- **Job:** one of two upright side plates that carry the swinging body of a tilting machine-tool table. It is also squeezed to lock the tilt.
- **Datum:** the tilt axis, at the plate's inner face.
- **Trunnion:** 99.92 mm diameter, turns 90 degrees in the plate. It is cut to suit the plate's thickness, and ends 6 mm short of the outer face.
- **Clamping faces:** a 206 mm flange bears on the inner face and a 212 mm disc on the outer, both centred on the axis. The disc has a 99.8 mm spigot that reaches 5 mm into the bore.
- **Base:** its flat side lies in the plane of the inner face, from 90 to 130 mm below the axis, and from 121 mm behind it to 187 mm in front. A round recess in it, of 109 mm radius about the axis, makes room for the flange.
- **Machine table:** 130 mm below the axis. The plate must not stand on it.
- **Ceiling:** the work table's face, 130 mm above the axis.
- **Load:** about 4 kN on the trunnion, in any direction across it.
- **Surroundings:** coolant and chips; the trunnion needs oil.
- **Quantity:** 120 a year.

The plate needs a bearing, two clamping faces and a stiff foot in one piece. I cast it in GJL-300, which also makes a good plain bearing for a slow trunnion.

- **Bore:** 100 mm, 0.08 mm larger than the trunnion. Of the 38 mm of thickness, the trunnion bears on about 30 mm between chamfers, so the pressure is 4000 N / (100 mm × 30 mm) = 1.3 MPa, which is low for a slow trunnion.
- **Crown:** 111 mm radius, so the 212 mm disc bears fully inside the edge.
- **Foot:** the outline runs from the crown down to a toe 230 mm in front of the axis. That gives room for three M16 screws spread over 230 mm, with two 10 mm dowels to fix the position.
- **Screw heads:** sunk 17 mm, which leaves 21 mm of iron under them.
- **Sole:** 2 mm above the machine table, so only the base stands on it.
- **Oil:** a ball oiler on the crown feeds the bore through a 7 mm hole.

The pattern has 1 degree of draft and bevelled rims. Facing off 4 mm of stock leaves a 1 mm chamfer there.

CAD program (CadQuery, mm):

```python
"""Near cheek. Origin on the tilt axis in the inner face; x points to the front, y up and z outward.

PIVOT_Z and FOOT_Z are heights over the machine table; PIVOT_X and the FOOT_..._XS are places along the base, from the work table's centre.
"""

from math import cos, radians, sin
import cadquery as cq

DRAFT = 1
STOCK = 4
BREAK = 0.5
CAST_BREAK = 1
CAST_BEVEL = STOCK + CAST_BREAK  # on the pattern


def polar(r, angle):
    return (r * cos(radians(angle)), r * sin(radians(angle)))


PIVOT_X, PIVOT_Z = -115, 130
NEAR_T = 38
CHEEK_R, CHEEK_SHOULDER, CHEEK_TOE, CHEEK_SOLE, TOE_R = 111, 45, 230, 2 - PIVOT_Z, 30
TRUNNION_D = 100
FOOT_Z, FOOT_SCREW_XS, FOOT_DOWEL_XS, FOOT_GRIP = 20, (-175, -50, 55), (-208, 25), 21
OILER_D, OILER_H = 10, 11.5  # DIN 3410 F


def cheek_casting(thickness):
    """Both rims are cast with a bevel, of which facing leaves a chamfer."""
    outline = (
        cq.Workplane("XY")
        .moveTo(-CHEEK_R, 0)
        .threePointArc(polar(CHEEK_R, (180 + CHEEK_SHOULDER) / 2), polar(CHEEK_R, CHEEK_SHOULDER))
        .tangentArcPoint((CHEEK_TOE, CHEEK_SOLE), relative=False)
        .lineTo(-CHEEK_R, CHEEK_SOLE)
        .close()
    )
    section = cq.Sketch().face(outline.val()).vertices("<Y").fillet(CAST_BEVEL + 1.5)
    casting = (
        cq.Workplane("XY", origin=(0, 0, -STOCK))
        .placeSketch(section)
        .extrude(thickness + 2 * STOCK, taper=DRAFT)
        .faces("|Z").edges().chamfer(CAST_BEVEL)
    )
    # the toe is rounded in plan
    plan = (
        cq.Workplane("XZ")
        .polyline([(-2 * CHEEK_R, -2 * STOCK), (CHEEK_TOE, -2 * STOCK),
                   (CHEEK_TOE, thickness + STOCK + 1), (-2 * CHEEK_R, thickness + STOCK + 1)])
        .close()
        .extrude(2 * CHEEK_R, both=True)
        .edges(">X and >Z").fillet(TOE_R)
    )
    return casting.intersect(plan)


thickness = NEAR_T

faced = cq.Workplane("XY").box(2 * CHEEK_TOE, 2 * PIVOT_Z, thickness, centered=(True, True, False))

bore_r = TRUNNION_D / 2
bore = (
    cq.Workplane("XZ")
    .polyline([(0, 0), (bore_r + 1, 0), (bore_r, 1), (bore_r, thickness - 1), (bore_r + 1, thickness), (0, thickness)])
    .close()
    .revolve(360, (0, 0, 0), (0, 1, 0))
)

piece = cheek_casting(thickness).intersect(faced).cut(bore)

# Foot screws and dowels
foot_screws = [(x - PIVOT_X, FOOT_Z - PIVOT_Z) for x in FOOT_SCREW_XS]
dowels = [(x - PIVOT_X, FOOT_Z - PIVOT_Z) for x in FOOT_DOWEL_XS]
piece = (
    piece.faces(">Z").workplane(origin=(0, 0, thickness))
    .pushPoints(foot_screws).hole(17.5)
    .pushPoints(foot_screws).cskHole(25, 25 + 2 * BREAK, 90, depth=thickness - FOOT_GRIP)
    .pushPoints(dowels).cskHole(10, 10 + 2 * BREAK, 90)
)

# Oiler and oil way
oiler = cq.Workplane("XZ", origin=(0, CHEEK_R, thickness / 2))
piece = (
    piece
    .cut(oiler.circle(OILER_D / 2).extrude(OILER_H + 2))
    .cut(oiler.circle(7 / 2).extrude(CHEEK_R - TRUNNION_D / 2 + 1))
)

result = piece
```
